In a drone's spray head this part joins the hub that pans to the drum that carries the tilting unit, and brings the water across at 8 L/min and up to 100 bar. With the datum where the pan and tilt axes cross, x forward and z up, the hub has a 16.1 mm wide slot from z = 41 to 49, open to the rear and closed 11 mm ahead, with a sealed water port on the pan axis and four M2 threads on a 14 mm circle at 45°; the drum has a 16.1 mm slot whose floor is at x = -40.5, with its sealed port at y = z = 0 and long M2 screws coming from behind at y = ±4.75, z = ±5. Above and behind the datum a radius of 36 mm must stay clear for the tilting unit, the jet pushes back with 20 N at z = 0, and one is needed for each of 100 heads a year.

The water has to go around the tilting unit, from above it to behind it. A hose there would be exposed and would need two more fittings, so the structure itself is the pipe: a crank milled from 6061, 16 mm wide to fit both slots.

It has an 8 mm thick top, a 45° slope and an upright foot 10.5 mm thick. All of it stays at least 40 mm from the tilt axis. The jet's 20 N × 45 mm bends the top with only about 5 MPa.

Three straight drillings meet inside: level, sloping and upright, 3.3 to 3.4 mm wide. The 45° slope avoids a deep square corner. Each drilling's open end is tapped M4 for a sealed plug. The thinnest wall beside the water is 1 mm, at the foot's plug thread. There a bore of 2 mm radius runs 3 mm from a flat face, and 4 × 10 MPa × 2² / (3² - 2²) gives a peak of 32 MPa, far below the 275 MPa or so at which 6061-T6 yields.

Spot faces sink the long screws' heads into the foot. Anodising helps to protect the ways from the running water.

CAD program (FreeCAD, mm):

```python
"""Neck. The tilt axis lies at z = 249 here, so every z is 249 mm more than from the brief's datum; x and y are the same."""

import math
import FreeCAD as App
import Part
from FreeCAD import Vector

CORNERS = [(1, -1), (-1, -1), (-1, 1), (1, 1)]  # front right, rear right, rear left, front left
M2_CLEAR = 2.2
COARSE = {2: 0.4, 3: 0.5, 4: 0.7, 5: 0.8}
PLUG_THREAD = 5.3
TILT_Z = 249
HORN_SCREWS = [(sx * 7 / 2 ** 0.5, sy * 7 / 2 ** 0.5) for sx, sy in CORNERS]  # four M2 on a 14 circle, under the pan hub
WAY_D = 3.3
HUB_ZS = (290, 298)
NECK_W, NECK_NOSE, NECK_XS, NECK_HALF_T, NECK_FOOT = 16, 8, (-51, -40.5), 4.25, 240.5
WAY_KNEE, WAY_ELBOW = (-24.5, 294), (-43.5, 275)  # the 45 degree way in the neck
DRUM_SCREWS = [(sy * 4.75, sz * 5) for sy, sz in CORNERS]


def cos(a):
    return math.cos(math.radians(a))


def tan(a):
    return math.tan(math.radians(a))


UP = Vector(0, 0, 1)
DOWN = Vector(0, 0, -1)
AHEAD = Vector(1, 0, 0)
BACK = Vector(-1, 0, 0)


def turned(profile, at, way):
    """A body of revolution from (radius, height) points."""
    points = [Vector(r, 0, h) for r, h in profile]
    face = Part.Face(Part.makePolygon(points + points[:1]))
    body = face.revolve(Vector(0, 0, 0), UP, 360)
    body.Placement = App.Placement(at, App.Rotation(UP, way))
    return body


def hole(at, along, d, depth, **more):
    """A drilled hole, depth at its full diameter. more: flat (bottom), through."""
    return dict(at=Vector(at), along=Vector(along), d=d, depth=depth, **more)


def tapped(at, along, size, thread, depth, d=None):
    return hole(at, along, d or round((size - COARSE[size]) * 20) / 20, depth, tap=size, tap_depth=thread)


def bores(holes):
    """What the holes take away: threads at their major diameter, blind drills with their point."""
    found = []
    for h in holes:
        r, depth = h["d"] / 2, h["depth"]
        if "tap" in h:
            wall = [(h["tap"] / 2, 0), (h["tap"] / 2, h["tap_depth"]), (r, h["tap_depth"]), (r, depth)]
        else:
            wall = [(r, 0), (r, depth)]
        point = 0 if h.get("flat") or h.get("through") else r / tan(59)
        found.append(turned([(0, 0), *wall, (0, depth + point)], h["at"], h["along"]))
    return found


SLOPE_WAY = Vector(1, 0, 1).normalize()
SLOPE_MOUTH = Vector(NECK_XS[0], 0, WAY_ELBOW[1] - (WAY_ELBOW[0] - NECK_XS[0]))
SLOPE_PLUG, DEEP_WAY = SLOPE_MOUTH + SLOPE_WAY * 2.8, dict(d=3.4, depth=34)
NECK_HOLES = [tapped((NECK_NOSE, 0, WAY_KNEE[1]), BACK, 4, PLUG_THREAD, NECK_NOSE - WAY_KNEE[0]), tapped((WAY_ELBOW[0], 0, NECK_FOOT), UP, 4, PLUG_THREAD, **DEEP_WAY),
              hole(SLOPE_MOUTH - SLOPE_WAY * 3, SLOPE_WAY, 5, 5.8, flat=True), tapped(SLOPE_PLUG, SLOPE_WAY, 4, PLUG_THREAD, **DEEP_WAY),
              hole((0, 0, HUB_ZS[1]), DOWN, WAY_D, HUB_ZS[1] - WAY_KNEE[1]), hole((NECK_XS[1], 0, TILT_Z), BACK, WAY_D, NECK_XS[1] - WAY_ELBOW[0]),
              *[hole((x, y, HUB_ZS[1]), DOWN, M2_CLEAR, HUB_ZS[1] - HUB_ZS[0], through=True) for x, y in HORN_SCREWS],
              *[hole((NECK_XS[0], y, TILT_Z + z), AHEAD, M2_CLEAR, NECK_XS[1] - NECK_XS[0], through=True) for y, z in DRUM_SCREWS],
              *[hole((NECK_XS[0], y, TILT_Z + z), AHEAD, 4.2, 2.2, flat=True) for y, z in DRUM_SCREWS]]


def on_slope(side, x=None, z=None):
    shift = WAY_KNEE[1] - WAY_KNEE[0] + side * NECK_HALF_T / cos(45)
    return (z - shift, z) if x is None else (x, x + shift)


bends = [on_slope(1, z=HUB_ZS[1]), on_slope(1, x=NECK_XS[0]), on_slope(-1, x=NECK_XS[1]), on_slope(-1, z=HUB_ZS[0])]
outline = [(NECK_NOSE, HUB_ZS[1]), *bends[:2], (NECK_XS[0], NECK_FOOT), (NECK_XS[1], NECK_FOOT), *bends[2:], (NECK_NOSE, HUB_ZS[0])]
points = [Vector(x, -NECK_W / 2, z) for x, z in outline]
side = Part.Face(Part.makePolygon(points + points[:1]))
neck = side.extrude(Vector(0, NECK_W, 0))
bend_edges = [e for e in neck.Edges
              if e.BoundBox.YLength > NECK_W - 0.01 and e.CenterOfMass.z > NECK_FOOT + 1 and e.CenterOfMass.x < 0]
neck = neck.makeFillet(6, bend_edges)
neck = neck.cut(bores(NECK_HOLES)).removeSplitter()

result = neck
Part.show(result)
```
